Grippers are bolted to this end plate of a robot arm, and changed often. Datum: its seat on the tool head, z towards the gripper.

- Gripper side: ISO 9409-1-50-4-M6, with its face at z = 12. Spigot 63 h8, recess 31.5 H7, four M6 threads on a 50 mm circle at 45° and every 90°, 6 H7 pin hole on it at 0°.
- Head: 78 mm across, bore 62 mm. The seat itself is six lugs, 74.8 mm across. Round them lies a silicone light ring, 75 mm inside and 83 mm outside; the plate's rim squeezes its 0.5 mm lip flat, which seals the joint. Six M3 threads on a 69.5 mm circle, from 30° every 60°, for M3 × 10 screws that must enter 7.7 mm; 3 mm dowel at 39° on a 68.4 mm circle, 3 mm proud.
- A circuit board hangs behind it on three posts with M3 studs, 6 mm long, on a 46 mm circle at 70°, 155° and 290°.
- Load: 7 kg, and 54 Nm about z at peak.
- Coolant mist must not get through to the board.
- Make 800 a year.

Frequent gripper changes wear threads, and there is room for only 8 mm of M6 here. I therefore choose 7075-T6, which is stronger than the usual 6061. The plate is turned, drilled, tumbled and black anodised.

The standard's spigot and recess are both 6.5 mm deep. Behind them lies a 78 mm disc, 5.5 mm thick, and a 61.96 mm spigot, 1.5 mm deep, that centres the plate in the head. That makes 13.5 mm of metal at the M6 holes. Drilled 11 mm deep, they end 12.5 mm down at the drill's point, so 1 mm stays closed against mist.

Outside the gripper's spigot only a 7.5 mm wide rim is left for the fixing screws. Their heads are sunk 3.2 mm in 6 mm counterbores, clear of the gripper, with 2.3 mm of metal under them. The post threads are blind too, and a blind hole slides over the dowel. Only the six screw holes go through, and they lie inside the light ring's seal. Bare heads do not surely keep mist out of them, so each screw goes in with sealing paste under its head. The paste has to be renewed each time the plate comes off the head; a change of gripper leaves it alone.

The model, in build123d:

```python
"""Tool plate. Here z starts at the tool head's rear face: the plate's seat lies at z = 36, its gripper face at z = 48."""

import math
from typing import NamedTuple
from build123d import *

class Screws(NamedTuple):
    """A ring of screws or pins: thread or diameter, length, pitch circle, and the angle of each."""
    m: float
    length: float
    pcd: float
    angles: tuple


class Ring(NamedTuple):
    """A bearing, seal or other round part by its catalogue sizes."""
    bore: float
    d: float
    width: float


def spaced(count, first=0.0):
    return tuple(first + 360 * k / count for k in range(count))


LEAD = 0.5  # lead-in chamfer
SLIP = 0.04  # play of a pilot or bonded seat, off the shaft
DOWEL_D, DOWEL_LENGTH, DOWEL_SUNK, DOWEL_HOLE = 3, 8, 5, 3.02  # it slides into a hole or notch of 3 F7
DOWEL_REACH = DOWEL_LENGTH - DOWEL_SUNK + 0.5  # depth of a blind hole or slot that slides over it
PLATE_PILOT = 1.5
POST_M = 3
POST_STUD = 6
PITCH = {2: 0.4, 2.5: 0.45, 3: 0.5, 4: 0.7, 5: 0.8, 6: 1.0, 8: 1.0, 12: 0.75}  # M8 and M12 are fine threads
CLEAR = {2: 2.4, 2.5: 2.9, 3: 3.4, 4: 4.5, 5: 5.5, 6: 6.6}
HEAD = {2: 3.8, 2.5: 4.5, 3: 5.5, 4: 7, 5: 8.5, 6: 10}  # ISO 4762
DRILL_POINT = 118
TOOL_D, TOOL_LENGTH, TOOL_SPIGOT, TOOL_RECESS, TOOL_STEP = 78, 48, 63, 31.5, 6.5
TOOL_BOLTS, TOOL_THREAD, TOOL_DRILLED, TOOL_PIN = Screws(6, 0, 50, spaced(4, 45)), 8, 11, 6
LIGHT_Z, LIGHT = 30.5, Ring(75, 83, 5.5)
PLATE_Z = LIGHT_Z + LIGHT.width
PLATE_SCREWS, PLATE_GRIP = Screws(3, 10, 69.5, spaced(6, 30)), 2.3  # sealing paste under their heads keeps mist out
TOOL_BORE = 62
PLATE_DOWEL = Screws(DOWEL_D, DOWEL_LENGTH, 68.4, (39,))  # in a lug, beside a plate screw
TOOL_POSTS = Screws(3, 5, 46, (70, 155, 290))


class Holes(NamedTuple):
    """Like holes, each drilled toward the -z of its place."""
    places: list
    d: float
    depth: float
    thread: float = 0
    thread_depth: float = 0
    counterbore: float = 0
    counterbore_depth: float = 0
    countersink: float = 0
    reamed: bool = False
    through: bool = False


def circle_of(screws, z, way=-1):
    """A place for each screw of a ring at height z, pointing along way x z."""
    return [Rot(0, 0, a) * Pos(screws.pcd / 2, 0, z) * Rot(0 if way < 0 else 180, 0, 0) for a in screws.angles]


def tapped(places, m, reach):
    """Blind threads for screws that go in by reach."""
    thread = math.ceil(reach + 1.5 * PITCH[m])
    return Holes(places, m - PITCH[m], thread + math.ceil(3 * PITCH[m]), m, thread)


def clearance(places, m, depth, sunk=0):
    return Holes(places, CLEAR[m], depth, counterbore=math.ceil(HEAD[m] + 0.5) if sunk else 0, counterbore_depth=sunk, through=True)


def dowel_hole(places, wall=0):
    """Reamed holes that slide over dowels; through a wall, if one is given."""
    return Holes(places, DOWEL_HOLE, wall or DOWEL_REACH, reamed=True, through=bool(wall))


def half_section(*corners):
    """A sketch in XZ through corners (r, z), (r, z, chamfer) or (r, z, 0, radius)."""
    with BuildSketch(Plane.XZ) as section:
        with BuildLine():
            Polyline([c[:2] for c in corners], close=True)
        make_face()
        for r, z, bevel, radius in ((*c, 0, 0)[:4] for c in corners):
            corner = section.vertices().sort_by_distance((r, z, 0))[0]
            if bevel:
                chamfer(corner, bevel)
            elif radius:
                fillet(corner, radius)
    return section.sketch


def hole_section(h):
    """Half of one hole, from just outside its mouth to the drill's point."""
    r, out = h.d / 2, 0.2
    if h.countersink:
        wall = [(h.countersink / 2 + out, out), (r, r - h.countersink / 2)]
    elif h.counterbore:
        wall = [(h.counterbore / 2, out), (h.counterbore / 2, -h.counterbore_depth), ((h.thread or h.d) / 2, -h.counterbore_depth)]
    else:
        wall = [((h.thread or h.d) / 2, out)]
    if h.through:
        return half_section((0, out), *wall, ((h.thread or h.d) / 2, -h.depth), (0, -h.depth))
    thread = [(h.thread / 2, -h.thread_depth), (r, -h.thread_depth)] if h.thread else []
    return half_section((0, out), *wall, *thread, (r, -h.depth), (0, -h.depth - r / math.tan(math.radians(DRILL_POINT / 2))))


def drill(*patterns):
    """Cuts holes into the part that is being built."""
    for h in patterns:
        with BuildPart(mode=Mode.PRIVATE) as hole:
            revolve(hole_section(h))
        with Locations(*h.places):
            add(hole.part, mode=Mode.SUBTRACT)


def tool_plate_section():
    rear, step, pilot = PLATE_Z - PLATE_PILOT, TOOL_LENGTH - TOOL_STEP, (TOOL_BORE - SLIP) / 2
    return half_section((0, rear), (pilot, rear, LEAD), (pilot, PLATE_Z), (TOOL_D / 2, PLATE_Z), (TOOL_D / 2, step, 1), (TOOL_SPIGOT / 2, step), (TOOL_SPIGOT / 2, TOOL_LENGTH, 1),
                        (TOOL_RECESS / 2, TOOL_LENGTH, 1), (TOOL_RECESS / 2, step), (0, step))


def tool_plate_holes():
    step, m = TOOL_LENGTH - TOOL_STEP, TOOL_BOLTS.m
    return [Holes(circle_of(TOOL_BOLTS, TOOL_LENGTH), m - PITCH[m], TOOL_DRILLED, m, TOOL_THREAD),
            Holes(circle_of(TOOL_BOLTS._replace(angles=(0,)), TOOL_LENGTH), TOOL_PIN, TOOL_PIN, reamed=True),
            clearance(circle_of(PLATE_SCREWS, step), PLATE_SCREWS.m, step - PLATE_Z, step - PLATE_Z - PLATE_GRIP),
            tapped(circle_of(TOOL_POSTS, PLATE_Z - PLATE_PILOT, 1), POST_M, POST_STUD), dowel_hole(circle_of(PLATE_DOWEL, PLATE_Z, 1))]


with BuildPart() as plate:
    revolve(tool_plate_section())
    drill(*tool_plate_holes())

result = plate.part
```
